A toothed belt pulls the left end of a 3D printer's bridge through this part, with up to 85 N along y. From the centre of the slide block, on top of the 4.76 mm steel plate that covers it, x points away from the belt and z up. The plate has clearance holes over the block's M3 threads at x and y = ±10; the two at x = 10 take screws of their own, with heads 5.5 mm across. The belt is 9 mm wide and stands on edge, its smooth back at x = -24.5 and its middle at z = 12.2. A jaw 24 mm long and 23 mm high presses it from the far side, and takes two 2.9 mm tapping screws at z = 4.7 and 19.7, driven from the +x side. The block's ends, at y = ±22.7, meet stops. Five are needed a year.

The belt pulls along the clamp's wall, so the wall is widest in that direction: 24 mm long and 10 mm thick. At its foot the pull gives 85 x 12.2 / (10 x 24² / 6) = 1.1 MPa, low enough for printed PETG with layers lying flat.

A 4 mm sole reaches back to x = 3, clear of the two screws at x = 10. M3 x 12 screws at x = -10 pass sole and plate, and enter the block by 3.2 mm.

Two ribs brace the wall against the jaw's squeeze. The channel between them is 6.8 mm wide and cuts into the sole down to 1.2 mm, because the lower jaw screw has a 5.5 mm head and lies only 4.7 mm up. The driver reaches both screws through it.

It prints on its sole. At 28 mm long it stays well inside the block's ends.

The part in CadQuery (millimetres):

```python
"""Left belt clamp. Its origin is the middle of the Y block, on the end plate."""

import cadquery as cq

THICK = 4.76
CLEAR = {3: 3.4, 4: 4.5, 5: 5.5}
GRID = 20
HALF = GRID / 2
WIDTH = 840
GANTRY_TOP = 1395
POST_X = WIDTH / 2 - HALF
BLOCK_H = 13
BLOCK_HOLES = [(i * 10, j * 10) for i in (-1, 1) for j in (-1, 1)]
PULLEY_D = 12.22
BELT_T = 1.4
BELT_Z = 1425
BELT_OUT = PULLEY_D / 2 + BELT_T
JAW_W = 24
JAW_H = 23
JAW_HOLE = 7.5
Y_BELT_X = 378
END_PLATE_Z = GANTRY_TOP + BLOCK_H
END_PLATE_TOP = END_PLATE_Z + THICK

CLAMP_FACE, CLAMP_T, CLAMP_SOLE = Y_BELT_X + BELT_OUT - POST_X, 10, 4
JAW_HOLES = [(0, -JAW_HOLE), (0, JAW_HOLE)]

face, back, belt = CLAMP_FACE, CLAMP_FACE + CLAMP_T, BELT_Z - END_PLATE_TOP

sole = (
    cq.Workplane("XY")
    .polyline([(face, -JAW_W / 2), (-15, -14), (3, -14), (3, 14), (-15, 14), (face, JAW_W / 2)])
    .close()
    .extrude(CLAMP_SOLE)
)
wall = cq.Workplane("XY", origin=(face, 0, 0)).box(
    CLAMP_T, JAW_W, belt + JAW_H / 2, centered=(False, True, False)
)
rib = (
    cq.Workplane("XZ")
    .polyline([(back, CLAMP_SOLE), (back + 16, CLAMP_SOLE), (back, belt + 8)])
    .close()
    .extrude(6.8, both=True)
)
# the driver's way to the jaw's screws
driver_way = cq.Workplane("XY", origin=(back, 0, 1.2)).box(
    14 - back, 6.8, belt + JAW_H - 1.2, centered=(False, True, False)
)
block_holes = cq.Workplane("XY").pushPoints(BLOCK_HOLES[:2]).circle(CLEAR[3] / 2).extrude(CLAMP_SOLE)
jaw_holes = (
    cq.Workplane("YZ", origin=(face, 0, belt))
    .pushPoints(JAW_HOLES)
    .circle(CLEAR[3] / 2)
    .extrude(CLAMP_T)
)

result = sole.union(wall).union(rib).cut(driver_way).cut(block_holes).cut(jaw_holes)
```
